- Job: keep spilled food and water from passing between a round hot plate and the plastic ring below it, into the electrics of a buffet warmer.
- Seat: a flat ledge in the ring, radius 138 to 144 mm, taken as height 0. An upright wall bounds it outside at radius 144 mm, opening by 0.2 mm towards its top at 5 mm.
- Hot plate: a flat underside 5.5 mm above the ledge, lowered straight down in assembly and then screwed fast.
- The ledge may sink by up to 0.8 mm under load.
- Temperature: up to 150 °C if the dish boils dry.
- Food, steam and cleaning water may reach it.
- 4,000 a year.

A seal at 150 °C beside food points to silicone, compression moulded as one closed ring, with no joint to leak.

The gap is 5.5 mm and can open to 6.3 mm when the ledge sinks, so the ring is 6.5 mm tall. That is 1 mm of squeeze at best and about 0.2 mm at worst: it still touches, but the margin is small and belongs on the test list.

A plain square section would push the ledge down harder. Here the foot is 4 mm wide and the section narrows to a crest of 1 mm, which yields easily under the plate. The crest stands at the outer side, with the ledge's wall behind it for most of its height. The inner flank slopes from 2 mm up, so the rubber has room to bulge inwards.

The mould parts at the flat foot, and the tapering section draws out of it.

CAD program (CadQuery, mm):

```python
"""Edge seal. It lies against the inside of the ring's curb, and its crest is pressed by the hot plate; drawn unsqueezed."""

import cadquery as cq

RING_SEAT_R = 144
SEAL_W = 4
SEAL_H = 6.5

r = RING_SEAT_R
seal = (
    cq.Workplane("XZ")
    .polyline([(r - SEAL_W, 0), (r, 0), (r, SEAL_H), (r - 1, SEAL_H), (r - SEAL_W, 2)])
    .close()
    .revolve(360, (0, 0, 0), (0, 1, 0))
)

result = seal
```
